A robot's forearm is screwed to a turned neck, face to face. The screws have clearance, so this part has to bring the two axes into line.

- Both pieces are aluminium, and each has a 66 mm bore at the joint: 4.3 mm deep in the neck, 4 mm deep in the forearm.
- The screws clamp the faces and carry all load by friction; this part only locates.
- It must stay in the forearm when the joint is opened, and the neck must come off by hand.
- A wire bracket on the neck reaches 24.8 mm from the axis. It passes through as the forearm goes on.
- Inside the arm: dry, 5 to 60 °C.
- One per robot, 150 a year.

A plain ring in two equal bores does this, and spares both large pieces a projecting spigot. It is 8 mm long, so once it seats on the forearm's floor it stays 0.3 mm short of the neck's, and the faces can close. Its outer edge at the forearm's end has a 0.5 mm chamfer: a boring tool with a 0.4 mm nose leaves a corner that can hold a sharp edge up to 0.4 mm off the floor, so that the ring meets the neck's floor first. The chamfer also leads it into the press fit.

The outside has two diameters. The forearm half is 66.08 mm and is pressed in; the neck half is 65.96 mm and slides. A small cone at the neck's end helps it to enter.

The 58 mm bore clears the wire bracket by 4.2 mm and leaves a 4 mm wall. If the forearm did not yield at all, the press fit would strain the ring by 0.08/66, or about 85 MPa in aluminium, far below what 6061-T6 bears. The same metal as its neighbours keeps the fits when warm. Turned from tube in one chucking, both diameters share an axis.

The model, in FreeCAD:

```python
"""Centring ring. Its axis is z; the two faces meet at z = 318, and the forearm lies toward +z."""

import FreeCAD as App
import Part
from FreeCAD import Vector

NECK_END = 318
NECK_BORE = 66

RING_OUTSIDE = [(NECK_BORE / 2 - 0.5, NECK_END - 4), (NECK_BORE / 2 - 0.02, NECK_END - 3.5), (NECK_BORE / 2 - 0.02, NECK_END), (NECK_BORE / 2 + 0.04, NECK_END + 0.5), (NECK_BORE / 2 + 0.04, NECK_END + 3.5), (NECK_BORE / 2 - 0.46, NECK_END + 4)]  # the last chamfer clears the corner of the forearm's bore
RING_INSIDE = [(30, NECK_END - 4), (29, NECK_END - 3), (29, NECK_END + 4)]

points = [Vector(r, 0, z) for r, z in RING_OUTSIDE + RING_INSIDE[::-1]]
profile = Part.Face(Part.makePolygon(points + points[:1]))
centring = profile.revolve(Vector(0, 0, 0), Vector(0, 0, 1), 360)

result = centring
Part.show(result)
```
